This beam bridges a router table and carries a car with the cutter along its front.

Datum: front face, mid-height, mid-length.
- End plates: inner faces 1704.4 mm apart. Eight M10 screws each, 25.4 and 76.2 mm behind the front, 25.4 and 76.2 mm above and below the middle. Two 5 mm dowels, 97.1 mm below the middle, 4.5 and 97.1 mm behind the front.
- Front: rails on M8 screws 76.2 mm above and below the middle; stops and switch targets that slide along lines 25.4 mm above and below it; a rack on eight M5 screws, 210 mm apart, 57 mm above it, centred 82 mm to the right.
- Top and underside: M6 and M8 fixings 25.4 and 76.2 mm behind the front.
- A motor cable passes from end to end.
- Load: 667 N, front to back, 440 mm below the middle. The beam also moves, so weight counts.
- 300 a year.

The load both bends and twists the beam: 667 x 0.44 = 293 N m. A closed tube resists twist best, and a hollow aluminium extrusion gives that with its fixings built in. The section is 101.6 x 203.2 mm with 8 mm walls. As a plain box it bends about 0.13 mm under 667 N at mid-span. The twist puts about 3 MPa of shear into the wall where the slots thin it to some 3 mm.

Twelve T-slots, four on each tall face and two on top and bottom, take the rails, stops and targets wherever they are needed. Eight ports inside the section are tapped M10, 28 mm deep, for the end plates. The core between them stays open for the cable.

What remains is sawing to 1704.4 mm, tapping the ports and the eight rack holes, reaming two dowel holes 12 mm deep in each end, and anodising. The rack holes fall between slots, where the full 8 mm wall holds an M5 thread.

The part in CadQuery (millimetres):

```python
"""Beam."""

import cadquery as cq

BOTH = (-1, 1)
TAP_DRILL = {3: 2.5, 4: 3.3, 5: 4.2, 6: 5, 8: 6.8, 10: 8.5, 12: 10.2}
WASHER = {8: (8.4, 16, 1.6), 12: (13, 24, 2.5)}
SLOT_MOUTH = 8.2
SLOT_LIP = 3.2
SLOT_ROOM = 17
SLOT_SHOULDER = 6.5
SLOT_FLOOR = 8.4
SLOT_DEPTH = 13
SIDE_X = 787.4
X_BAR_W = 50.8
Y_BAR_W = 38.1
TRACK_T = 5
RAIL_PLAY = 1
X_TRACK_X = SIDE_X + RAIL_PLAY + X_BAR_W + TRACK_T / 2
BIG_WHEEL = (12, 26, 45.8, 38.1, 16)
MODULE = 1.25
RACK_H = 15.9
RACK_HOLE = 6.5
RACK_BACK = RACK_H - MODULE
Y_RACK_HOLES = (8, 210)
BEAM_D, BEAM_H, BEAM_CELL, BEAM_WALL, BEAM_RIB, BEAM_PORT, BEAM_THREAD = 101.6, 203.2, 50.8, 8, 24, 17, 28
BEAM_X = X_TRACK_X + BIG_WHEEL[4] / 2 + WASHER[12][2]
BEAM_ROWS = [BEAM_CELL * (k - 1.5) for k in range(4)]
BEAM_COLUMNS = [BEAM_CELL * (k + 0.5) for k in range(2)]
DOWEL_D = 5
DOWEL_IN = 4.5
DOWEL_DEPTH = 12
BEAM_DOWELS = [(y, DOWEL_IN - BEAM_H / 2) for y in (DOWEL_IN, BEAM_D - DOWEL_IN)]
Y_RACK_X, Y_RACK_Z = 82, BEAM_H / 2 - Y_BAR_W - RACK_BACK


def row(count, pitch):
    return [pitch * (k - (count - 1) / 2) for k in range(count)]


def t_slot():
    """A slot that opens toward +x at the origin."""
    half = [(0, SLOT_MOUTH / 2), (-SLOT_LIP, SLOT_MOUTH / 2), (-SLOT_LIP, SLOT_ROOM / 2), (-SLOT_SHOULDER, SLOT_ROOM / 2), (-SLOT_DEPTH, SLOT_FLOOR / 2)]
    return half + [(u, -v) for u, v in reversed(half)] + half[:1]


def slot_mouths(columns, rows, cell):
    sides = [(s * columns * cell / 2, v, 90 - 90 * s) for s in BOTH for v in row(rows, cell)]
    ends = [(u, s * rows * cell / 2, 90 * s) for s in BOTH for u in row(columns, cell)]
    return [cq.Location(cq.Vector(u, v, 0), cq.Vector(0, 0, 1), angle) for u, v, angle in sides + ends]


def beam_section():
    mouths = slot_mouths(2, 4, BEAM_CELL)
    rib = [(0, -BEAM_RIB / 2 - 2), (0, BEAM_RIB / 2 + 2), (-BEAM_CELL / 2, 4), (-BEAM_CELL / 2, -4)]
    return (
        cq.Sketch()
        .rect(BEAM_D, BEAM_H)
        .vertices()
        .fillet(2)
        .reset()
        .rect(BEAM_D - 2 * BEAM_WALL, BEAM_H - 2 * BEAM_WALL, mode="s")
        .push(mouths)
        .polygon(rib + rib[:1])
        .reset()
        .rarray(BEAM_CELL, BEAM_CELL, 2, 4)
        .circle(BEAM_PORT / 2)
        .circle(TAP_DRILL[10] / 2, mode="s")
        .reset()
        .push(mouths)
        .polygon(t_slot(), mode="s")
        .reset()
        .clean()
    )


ports = [(y, z) for y in BEAM_COLUMNS for z in BEAM_ROWS]
part = (
    cq.Workplane("YZ", origin=(-BEAM_X, BEAM_D / 2, 0))
    .placeSketch(beam_section())
    .extrude(2 * BEAM_X)
)
for s in BOTH:
    end = cq.Workplane("YZ", origin=(s * BEAM_X, 0, 0))
    part = part.cut(end.pushPoints(ports).circle(5).extrude(-s * BEAM_THREAD))
    part = part.cut(end.pushPoints(BEAM_DOWELS).circle(DOWEL_D / 2).extrude(-s * DOWEL_DEPTH))

rack_holes = (
    cq.Workplane("XZ")
    .pushPoints([(Y_RACK_X + x, Y_RACK_Z + RACK_BACK - RACK_HOLE) for x in row(*Y_RACK_HOLES)])
    .circle(2.5)
    .extrude(-2 * BEAM_WALL)
)

result = part.cut(rack_holes)
```
